This wheel turns above a servo's motor, round a fixed hood 6.6 mm across whose top carries the gear's pin, and has to pass the drive from below that top to a steel pinion above it. Heights are from the servo's underside: the driving pinion (12 teeth, module 0.3, shifted outward 0.4 module, 9 mm away, ratio 4:1) has teeth from 16.8 to 19.2, another wheel runs below 16.8, the hood ends at 20.7, and the driven pinion's toothed stub, 11 teeth of module 0.4, shifted outward 0.4 module and turned down to 4.6 mm, reaches from 20.75 to its shoulder at 22.25. On the same side as the driving pinion, a 7.4 mm pinion turns on that axis from 19.25 upward; stall torque is 0.13 N m, speed up to 1,180 rpm, and 50,000 are needed a year.

The drive has to climb over the hood, so the wheel is a cup: teeth at the rim, a tall hub, and a web on top that takes the stub.

The rim has 48 teeth of module 0.3, shifted inward to keep the 9 mm centres, on a 1.6 mm face. The tooth force is 0.13 / 0.0072 = 18 N. With a form factor of 0.3 the root sees 18 / (1.6 x 0.3 x 0.3) = 125 MPa, which brass carries.

The hub is 9.4 mm outside, 0.6 mm clear of the neighbouring 7.4 mm pinion. Its 7.2 mm bore clears the hood by 0.3 mm all round. The web is 1.3 mm thick and stays 0.25 mm above the hood, so the steel stub takes the thrust.

The cup is turned and bored from free-cutting bar, broached with a toothed hole 0.03 mm tight on the stub, and hobbed.

The part in CadQuery (millimetres):

```python
"""Second wheel. A cup that covers the hood and carries the driven pinion above it.
Drawn upward from its toothed rim's lower face at z = 0, which lies 17.25 above the servo's underside."""

from math import acos, cos, pi, radians, sin, tan
import cadquery as cq

LEAD_IN = 0.3
PRESSURE_ANGLE = 20


class Teeth:
    def __init__(self, module, count, shift, thinning=0.05):
        self.module = module
        self.count = count
        self.shift = shift
        self.thinning = thinning  # in modules

    @property
    def pitch_d(self):
        return self.module * self.count

    @property
    def tip_d(self):
        return self.pitch_d + 2 * self.module * (1 + self.shift)

    @property
    def root_d(self):
        return self.tip_d - 4.5 * self.module

    @property
    def backlash(self):
        return self.thinning * self.module


SHIFT = 0.4
WHEEL_2 = Teeth(0.3, 48, -SHIFT)
PINION_2 = Teeth(0.4, 11, SHIFT)
WHEEL_2_Z, WHEEL_2_T, CUP_TOP = 17.25, 1.6, 22.25
CUP_D, CUP_BORE, CUP_WEB = 9.4, 7.2, 1.3
STUB_2_D = 4.6
STUB_PRESS = 0.03


def tooth_half_angle(teeth, radius):
    """Half the angle, in radians, that an involute tooth spans at a radius."""
    pressure = radians(PRESSURE_ANGLE)
    here = acos(min(teeth.pitch_d / 2 * cos(pressure) / radius, 1))
    thickness = teeth.module * (pi / 2 + 2 * teeth.shift * tan(pressure)) - teeth.backlash
    return thickness / teeth.pitch_d + tan(pressure) - pressure - tan(here) + here


def gear_outline(teeth, tip_d=None):
    """Involute teeth, the first on +x; tip_d where they are turned down."""
    root, tip = teeth.root_d / 2, (tip_d or teeth.tip_d) / 2
    foot = max(root, teeth.pitch_d / 2 * cos(radians(PRESSURE_ANGLE)))
    radii = [foot + (tip - foot) * k / 3 for k in range(4)]
    step = 2 * pi / teeth.count

    def flank(middle, side):
        return [(r * cos(middle + side * tooth_half_angle(teeth, r)), r * sin(middle + side * tooth_half_angle(teeth, r)))
                for r in [root] * (foot > root) + radii]

    outline = cq.Workplane("XY").moveTo(*flank(0, -1)[0])
    for k in range(teeth.count):
        rising, falling, following = flank(k * step, -1), flank(k * step, 1), flank((k + 1) * step, -1)
        if foot > root:
            outline = outline.lineTo(*rising[1])
        outline = (
            outline.spline(rising[-3:], includeCurrent=True)
            .threePointArc((tip * cos(k * step), tip * sin(k * step)), falling[-1])
            .spline(falling[-4:-1][::-1], includeCurrent=True)
        )
        if foot > root:
            outline = outline.lineTo(*falling[0])
        outline = outline.threePointArc((root * cos((k + 0.5) * step), root * sin((k + 0.5) * step)), following[0])
    return outline.close()


height = CUP_TOP - WHEEL_2_Z
cup = cq.Workplane("XY").circle(CUP_D / 2).extrude(height).faces(">Z").edges().chamfer(LEAD_IN)
bore = cq.Workplane("XY").circle(CUP_BORE / 2).extrude(height - CUP_WEB)
pinion = gear_outline(PINION_2, STUB_2_D - STUB_PRESS).extrude(height)

result = gear_outline(WHEEL_2).extrude(WHEEL_2_T).union(cup).cut(bore).cut(pinion)
```
